Two of these lips, one above the other with 50 mm between them, form the jaw of a tow tractor's coupling. An upright 25 mm pin passes through both and holds a cart's drawbar eye, 80 mm across and 30 mm thick. The jaw's steel back plate lies 75 mm ahead of the pin's axis, and the lips are fixed to it. Eyes arrive from behind up to 20 mm too high or too low and must be led into the gap. In the upper lip, an M12 x 1 sensor looks down at the eye, 32 mm ahead of the pin's axis. The train can snatch with 15 kN; with the eye off centre, one lip takes up to 9.5 kN. Indoor use, scraped at every coupling, 300 lips a year.

The eye has 10 mm to spare above and below in the gap, so the lip must lead it in over at least another 10 mm. A 30° ramp on the inner face starts 28 mm behind the pin's axis and runs to the rounded edge at 63 mm, where it has opened the mouth by 20 mm.

That sets the thickness: 25 mm plate leaves nearly 5 mm at the edge. S355 suits a part that is welded and scraped. The outline is laser cut, and the ramp is milled.

Beside the pin's hole the section is 100 × 25 mm, so 9.5 kN gives only about 4 MPa. Towards the back plate the lip narrows a little, to 110 mm.

The pin's hole is 26 mm. It is drilled through both lips in line after welding, so that the pin drops freely. Both lips have the sensor's hole, which makes them one piece, turned over for the top.

The part in FreeCAD (millimetres):

```python
"""Hitch lip."""

import FreeCAD as App
import Part
from FreeCAD import Vector

HEAVY = 25
REAR_Y = 1490
HITCH_Y = 1590
HITCH_R = 63
HITCH_PIN = 25
RAMP_Y = 28
RAMP_ANGLE = 30
EYE_SENSOR_AT = (0, -32)


def holes(shape, points, d):
    """Holes right through the part in hand, along z."""
    for x, y in points:
        shape = shape.cut(Part.makeCylinder(d / 2, HEAVY + 2, Vector(x, y, -1)))
    return shape


sides = Part.makePolygon([
    Vector(HITCH_R, 0, 0),
    Vector(HITCH_R - 8, REAR_Y + HEAVY - HITCH_Y, 0),
    Vector(8 - HITCH_R, REAR_Y + HEAVY - HITCH_Y, 0),
    Vector(-HITCH_R, 0, 0),
])
nose = Part.Arc(Vector(-HITCH_R, 0, 0), Vector(0, HITCH_R, 0), Vector(HITCH_R, 0, 0)).toShape()
lip = Part.Face(Part.Wire(sides.Edges + [nose])).extrude(Vector(0, 0, HEAVY))

ramp = Part.makeBox(4 * HITCH_R, 2 * HITCH_R, HITCH_R, Vector(-2 * HITCH_R, -HITCH_R, 0))
ramp.Placement = App.Placement(
    Vector(0, RAMP_Y, HEAVY), App.Rotation(Vector(1, 0, 0), -RAMP_ANGLE)
).multiply(ramp.Placement)
lip = lip.cut(ramp)

lip = holes(lip, [(0, 0)], HITCH_PIN + 1)
lip = holes(lip, [EYE_SENSOR_AT], 12)

result = lip
Part.show(result)
```
